- Guides a steel load box of about 350 kg as a crane lowers it between two cabinet walls; it must not scrape their paint.
- Datum: the wall's face and the deck below it. The wall is 4.76 mm steel; the roof that lies on it ends 385 mm above the deck.
- M4 threads in the wall, 56 mm apart, at 40 and 360 mm above the deck.
- At the top a roof lip stands 3 mm out from the wall, with a gap 86 mm wide at this place.
- When centred, the box's side is 7 mm from the wall. Its round foot reaches full width 20 mm above the deck when seated.
- The box may arrive several millimetres off centre.
- Occasional use; dust and coolant mist.
- 200 a year.

The thickness is squeezed from both sides: it must stand out past the 3 mm lip, and leave the box some play in 7 mm. At 4 mm it stands 1 mm proud and leaves 3 mm.

Acetal slides on painted steel without grease, doesn't swell in coolant, and is softer than steel, so the strip wears and not the box. It is sawn from flat stock, 80 x 370 mm, and passes the gap in the lip with 3 mm a side. It runs from 15 mm above the deck to the top of the roof, so the foot is guided until it is seated.

The top end is cut on a slant, 6.9 mm long over the 4 mm thickness, so the box is led in and doesn't land on an edge. Four M4 countersunk screws sit flush in the sliding face; an M4 x 8 gets 4 mm of thread in the wall.

The strip has room to grow. When it is 10 K warmer than at fitting, the acetal between the upper and lower screws grows 0.3 mm more than the steel; held fast at both ends, it would bow out by about 4 mm, which is more than the 3 mm of play. So the two lower holes and their countersinks are drawn out by 1 mm upward and downward, which is enough for 30 K either way. The upper screws are tightened; the lower ones are turned only until their heads touch, and thread locker keeps them there.

The part in FreeCAD (millimetres):

```python
"""Guide strip. The feet of the box slide down on it, between the cabinet walls.
Y runs up from the strip's middle, 200 mm above the deck; z = 0 is the sliding face, and z = 4 lies on the wall."""

import math

import FreeCAD as App
import Part
from FreeCAD import Vector

CLEAR = {3: 3.4, 4: 4.5, 5: 5.5, 6: 6.6, 8: 9, 10: 11, 12: 13.5}  # ISO 273 medium
SINK = 2.24  # ISO 10642 head, in screw diameters


def grid(xs, ys):
    return [(x, y) for y in ys for x in xs]


def both(size):
    return -size, size


STRIP_W = 80
STRIP_H = 370
STRIP_T = 4
STRIP_BEVEL = 60
STRIP_TAPER = STRIP_T * math.tan(math.radians(STRIP_BEVEL))
STRIP_SCREWS = grid(both(28), both(160))  # the lower two come first
STRIP_GROWTH = 1  # room upward and downward in the lower holes, for 30 K either way


def slot(x, y, radius, growth, height):
    """An upright slot along Y, from z = 0; growth is from its middle to each arc's centre."""
    top, bottom = y + growth, y - growth
    wire = Part.Wire([
        Part.Arc(Vector(x + radius, top, 0), Vector(x, top + radius, 0), Vector(x - radius, top, 0)).toShape(),
        Part.LineSegment(Vector(x - radius, top, 0), Vector(x - radius, bottom, 0)).toShape(),
        Part.Arc(Vector(x - radius, bottom, 0), Vector(x, bottom - radius, 0), Vector(x + radius, bottom, 0)).toShape(),
        Part.LineSegment(Vector(x + radius, bottom, 0), Vector(x + radius, top, 0)).toShape(),
    ])
    return Part.Face(wire).extrude(Vector(0, 0, height))


half = STRIP_H / 2
corners = [(-half, 0), (half - STRIP_TAPER, 0), (half, STRIP_T), (-half, STRIP_T), (-half, 0)]
profile = Part.makePolygon([Vector(-STRIP_W / 2, y, z) for y, z in corners])
strip = Part.Face(profile).extrude(Vector(STRIP_W, 0, 0))

for x, y in STRIP_SCREWS[:2]:
    strip = strip.cut(slot(x, y, CLEAR[4] / 2, STRIP_GROWTH, STRIP_T))
sink_depth = (SINK * 4 - CLEAR[4]) / 2
mouths = [
    e for e in strip.Edges
    if abs(e.CenterOfMass.z) < 1e-6 and 1 < abs(e.CenterOfMass.x) < STRIP_W / 2 - 1
]  # of the two slots, in the sliding face
strip = strip.makeChamfer(sink_depth, mouths)

for x, y in STRIP_SCREWS[2:]:
    strip = strip.cut(Part.makeCylinder(CLEAR[4] / 2, STRIP_T, Vector(x, y, 0)))
    strip = strip.cut(Part.makeCone(SINK * 4 / 2, CLEAR[4] / 2, sink_depth, Vector(x, y, 0)))

result = strip
Part.show(result)
```
